This hub carries the nine plastic blades of an orchard sprayer's axial fan, which turns at 1,800 rpm.

Measure along the shaft from the collar that the hub bears against.
- Shaft: 32 mm in diameter for 58 mm, then a thread M24 with nut and washer. A key 10 mm wide and 40 mm long with round ends stands 3 mm out of it.
- Torque: 80 N m, 160 at peak.
- Blade roots: 12 mm thick, centred at 28 mm, 40° apart, each with two M8 bolts at radii of 85 and 118 mm.
- A 6 mm ring plate on the far side clamps the roots and needs centring. The bolts are 30 mm long and go in from that side; the near side can't be reached.
- Each blade pulls outward with up to 3 kN.
- Wet air with crop chemicals. 60 a year.

At 60 a year a casting tool doesn't pay, and the shape is round, so I turn the hub from 6061-T6, which is light and stands the wet. Keyway and bolt holes follow.

A disc 270 mm across and 12 mm thick ends at 22 mm, just where the roots begin. The 30 mm bolts pass 6 mm of plate and 12 mm of root, and 12 mm remains for thread in the disc: one and a half diameters, and no nuts behind. There are 18 holes.

The boss is 70 mm across and runs on through the roots, so it centres the clamp plate. It is 60 mm long, 2 mm more than the shaft's seat, so the nut clamps the hub and not the shoulder.

The key's straight part is 30 mm long. At 160 N m its side pushes with 10 kN on 30 x 3 mm, or 111 MPa, well under the alloy's yield.

The part in CadQuery (millimetres):

```python
"""Fan hub. The origin is on the face that bears against the shaft's collar."""

import cadquery as cq

BLADES = 9
ROOT_T = 12
BLADE_BOLT_RS = (85, 118)
ROTOR_HUB_R = 135
FIRST_BLADE = 100
FAN_SEAT = 32
FAN_COLLAR = 197
FAN_HUB_L = 60
ROOT_AT = 225
KEY = (10, 8, 40)

HUB_BOSS, HUB_DISC = 35, 12
KEYWAY_TOP = FAN_SEAT / 2 + 3.3

face = ROOT_AT - ROOT_T / 2 - FAN_COLLAR

disc = (
    cq.Workplane("XY", origin=(0, 0, face - HUB_DISC))
    .circle(ROTOR_HUB_R)
    .circle(FAN_SEAT / 2 + 5)
    .extrude(HUB_DISC)
    .edges(cq.selectors.RadiusNthSelector(-1))
    .chamfer(1)
)
hub = (
    cq.Workplane("XY")
    .circle(HUB_BOSS)
    .circle(FAN_SEAT / 2)
    .extrude(FAN_HUB_L)
    .faces("<Z or >Z")
    .edges()
    .chamfer(1)
    .union(disc)
)

keyway = cq.Workplane("XY").box(KEYWAY_TOP, KEY[0], FAN_HUB_L, centered=(False, True, False))
hub = hub.cut(keyway)

for r in BLADE_BOLT_RS:
    blade_holes = cq.Workplane("XY").polarArray(r, FIRST_BLADE, 360, BLADES).circle(8 / 2).extrude(FAN_HUB_L)
    hub = hub.cut(blade_holes)

result = hub
```
